- Turns a pool cleaner's hose swivel, and seals it to the suction chamber. Datum: top of the chamber's roof, on the hose's axis.
- Roof: ABS, 3 mm thick, port 40.8 mm. The piece rests here and turns.
- Swivel tube, pushed in from above: 35 mm outside, 30 mm bore, two keyways 4.2 mm wide, and two sprung barbs, 8 mm wide and 36.5 mm over both, that catch at 0.75 mm height.
- A fixed bearing's foot lies 22 mm above the roof and takes upward pull.
- Driver: conical teeth on a wheel whose axle lies 34 mm below the roof. They stand at 40 mm radius, 6.28 mm apart, 2.5 mm thick at 34 mm from the hose's axis; their root face is at 36.6 mm. They arrive in groups, at any phase.
- Loads: 25 N at a tooth; 100 N upward from the hose.
- 30,000 a year, for sandy water.

The driving teeth come and go, so the first of a group may land on a tooth's tip. I round every tip fully, over the last 0.8 mm, and the arriving tooth slides off into a gap. There are 34 teeth of module 2, which puts the pitch circle at 34 mm, where the driver's teeth are 2.5 mm thick. The tips clear the driver's face by 0.6 mm.

Acetal slides well on the ABS roof. The hub is 40.4 mm across in the port, and that 0.2 mm gap is the seal, with a small flange that rests on the roof; a lip would add drag and catch sand.

Inside, two pointed keys find the tube's keyways, and a ledge gives the barbs 0.65 mm. A 100 N pull puts 100/(2 x 8 x 0.65) = 10 MPa on it. The hub then runs up to 21.7 mm, 0.3 mm below the bearing's foot, and passes the pull straight into it. It is injection moulded, with a 2.6 mm web.

The part in FreeCAD (millimetres):

```python
"""Swivel sprocket. Its teeth have round noses: wherever it stands, the first driving tooth of a group slides off them into a gap.
The top of the chamber's roof is at z = 110."""

import math
import FreeCAD as App
import Part
from FreeCAD import Vector

DRAFT = 0.6  # degrees, on hidden moulded walls
SLOPE = math.tan(math.radians(DRAFT))
WALL = 3
UP = Vector(0, 0, 1)
SWIVEL_END = 35
SWIVEL_BORE = 30
BEARING_FOOT = 132
ROOF_Z = 110
ROOF_PORT = 40.8
MODULE = 1.25
BACKLASH = 0.15
WHEEL_W = 7
WEB = 2.6
SIDE_MODULE = 2
SWIVEL_TEETH = 34
SPROCKET_Z = 112
SPROCKET_FOOT = 106.5
SPROCKET_CATCH = 111
SPROCKET_KEY = 4
KEY_L = 4
KEY_POINT = 1.8
SPROCKET_NOSE = 0.8


def polar(r, angle):
    return r * math.cos(math.radians(angle)), r * math.sin(math.radians(angle))


def turned(*profile):
    """The body of a profile (r, z) about Z."""
    points = [Vector(r, 0, z) for r, z in profile]
    return Part.Face(Part.makePolygon(points + points[:1])).revolve(Vector(0, 0, 0), UP, 360)


def peg(d, z0, z1, slope=SLOPE):
    """A round body that is d across at z0 and narrows toward z1."""
    return turned((0, z0), (d / 2, z0), (d / 2 - slope * abs(z1 - z0), z1), (0, z1))


def bore_to(d, waist, end):
    """A drafted bore from its waist to a mouth with a lead-in."""
    r, way = d / 2 + SLOPE * abs(end - waist), math.copysign(1, end - waist)
    return turned((0, waist), (d / 2, waist), (r, end - way * 0.5), (r + 0.4, end), (0, end))


def spur(teeth, z, shift, module=MODULE, backlash=BACKLASH, less=0, nose=0):
    """The face of a 20 degree involute gear at the height z, with a tooth on +x; each tip is fully rounded over nose."""
    pressure, r = math.radians(20), module * teeth / 2
    base, root, tip = r * math.cos(pressure), r - (1.25 - shift) * module - less, r + (1 + shift) * module - less

    def half(at):
        angle = math.acos(min(base / at, 1))
        return math.degrees((module * (math.pi / 2 + 2 * shift * math.tan(pressure)) - backlash - 2.6 * less) / (2 * r) + math.tan(pressure) - pressure - math.tan(angle) + angle)

    def point(at, angle):
        return Vector(*polar(at, angle), z)
    start = max(base, root)
    radii, edges = [start + (tip - nose - start) * k / 4 for k in range(5)], []
    for k in range(teeth):
        a, after = 360 * k / teeth, 360 * (k + 1) / teeth
        for way in (-1, 1):
            flank = Part.BSplineCurve()
            flank.interpolate([point(at, a + way * half(at)) for at in radii])
            edges.append(flank.toShape())
            if start > root:
                edges.append(Part.LineSegment(point(root, a + way * half(start)), point(start, a + way * half(start))).toShape())
        edges.append(Part.Arc(*(point(tip - nose * abs(way), a + way * half(tip - nose)) for way in (-1, 0, 1))).toShape())
        edges.append(Part.Arc(*(point(root, angle) for angle in (a + half(start), (a + after) / 2, after - half(start)))).toShape())
    return Part.Face(Part.Wire(Part.sortEdges(edges)[0]))


HUB_TOP = BEARING_FOOT - 0.3


def sprocket_bores():
    """Below the catch, and above it with two keys left standing."""
    bore = SWIVEL_END / 2 + 0.1
    levels = ((SPROCKET_CATCH, SPROCKET_KEY / 2), (SPROCKET_CATCH + KEY_L, SPROCKET_KEY / 2 - 0.05), (SPROCKET_CATCH + KEY_L + KEY_POINT, 0.5))
    outline = [(half, z) for z, half in levels] + [(-half, z) for z, half in reversed(levels)]
    points = [Vector(x, SWIVEL_BORE / 2 + 0.4 + SLOPE * (z - SPROCKET_CATCH), z) for x, z in outline]
    key = Part.Face(Part.makePolygon(points + points[:1])).extrude(Vector(0, 5, 0))
    return [peg(2 * bore + 1.8, SPROCKET_CATCH, SPROCKET_FOOT, -SLOPE),
            bore_to(2 * bore, SPROCKET_CATCH, HUB_TOP).cut([key, key.rotated(Vector(0, 0, 0), UP, 180)])]


port, top = ROOF_PORT / 2 - 0.2, SPROCKET_Z + WHEEL_W
sprocket = spur(SWIVEL_TEETH, SPROCKET_Z, 0, SIDE_MODULE, 0.1, nose=SPROCKET_NOSE).extrude(UP * WHEEL_W)
sprocket = sprocket.cut(peg(SIDE_MODULE * (SWIVEL_TEETH - 2.5) - 2 * WALL, SPROCKET_Z + WEB, top, -SLOPE))
sprocket = sprocket.fuse(turned((0, SPROCKET_FOOT), (port - 0.4, SPROCKET_FOOT), (port - 0.03, SPROCKET_FOOT + 0.6), (port, ROOF_Z + 0.05), (port + 1.3, ROOF_Z + 0.05), (port + 1.3, SPROCKET_Z + 1),
                                (port + 0.2, SPROCKET_Z + 1), (port, HUB_TOP), (0, HUB_TOP))).removeSplitter()
sprocket = sprocket.cut(sprocket_bores()).removeSplitter()

result = sprocket
Part.show(result)
```
